A gear motor that works an underwater gripper has to stay dry at 100 m depth, 1 MPa. This part encloses it between a front piece and a rear plug.

Measured from either end face, unless stated:
- Front piece and plug both have 46 mm shoulders that butt on the part, then a 41.3 mm land 8.5 mm long and a 39.9 mm spigot. An O-ring, 40.9 mm across when free, sits on each spigot 13 to 15.7 mm in, and needs a 40 mm bore.
- Each land has three M3 threads, 6 mm in and 120° apart, the first underneath. The O-rings must not be cut on the way past them.
- The motor's back is 117 mm behind the front end. The plug reaches 19 mm in, and the wires need about 10 mm between them.
- Two clamps, 16 mm wide, grip a 46 mm outside.
- Fresh water, sand and knocks.
- Yearly need: one.

Two sealing bores in line and a round outside make this a turned tube. I use 6061-T6, tumbled to take off burrs and anodised against the water.

It is 146 mm long: 117 to the motor's back, 10 for the wires and 19 for the plug. With 46 outside and 40 inside, the wall is 3 mm, and 1 MPa gives 46 / (2 × 3) = 8 MPa.

The screw holes are the danger to the O-rings, since a squeezed ring would be shaved by their edges. So each mouth is opened to 41.4 mm for the first 9 mm. The free ring, 40.9 across, passes the holes at 6 mm without touching, and only then runs up a 2 mm ramp into the 40 mm bore. In the mouth the wall is 2.3 mm and the stress at most about 10 MPa, still small.

Both ends are alike, so the tube cannot be fitted the wrong way round. The three holes at each end are 3.4 mm.

The model, in CadQuery:

```python
"""Gripper housing."""

import cadquery as cq

CLEAR = {3: 3.4, 4: 4.5, 5: 5.5, 6: 6.6, 10: 10.2}
LEAD_IN = 0.5
GRIP_D = 46
GRIP_BORE = 40
HOUSING_L = 146
HOUSING_SCREW_Z = 6
HOUSING_SCREWS = 3
HOUSING_RELIEF_D, HOUSING_RELIEF_L, HOUSING_RAMP = 41.4, 9, 2  # the O-rings pass the screw holes unsqueezed

HOUSING_MOUTH = [(HOUSING_RELIEF_D / 2 + LEAD_IN, 0), (HOUSING_RELIEF_D / 2, LEAD_IN), (HOUSING_RELIEF_D / 2, HOUSING_RELIEF_L), (GRIP_BORE / 2, HOUSING_RELIEF_L + HOUSING_RAMP)]

outer = GRIP_D / 2
housing = (
    cq.Workplane("XZ")
    .polyline([*HOUSING_MOUTH[::-1], (outer, 0), (outer, HOUSING_L), *[(r, HOUSING_L - z) for r, z in HOUSING_MOUTH]])
    .close()
    .revolve(360, (0, 0, 0), (0, 1, 0))
)

# the screw holes at both ends, evenly spaced, the first one underneath, which is -Y here
screw_holes = (
    cq.Workplane("XZ", origin=(0, -outer, 0))
    .pushPoints([(0, HOUSING_SCREW_Z), (0, HOUSING_L - HOUSING_SCREW_Z)])
    .circle(CLEAR[3] / 2)
    .extrude(-5)
)
for k in range(HOUSING_SCREWS):
    housing = housing.cut(screw_holes.rotate((0, 0, 0), (0, 0, 1), k * 360 / HOUSING_SCREWS))

result = housing
```
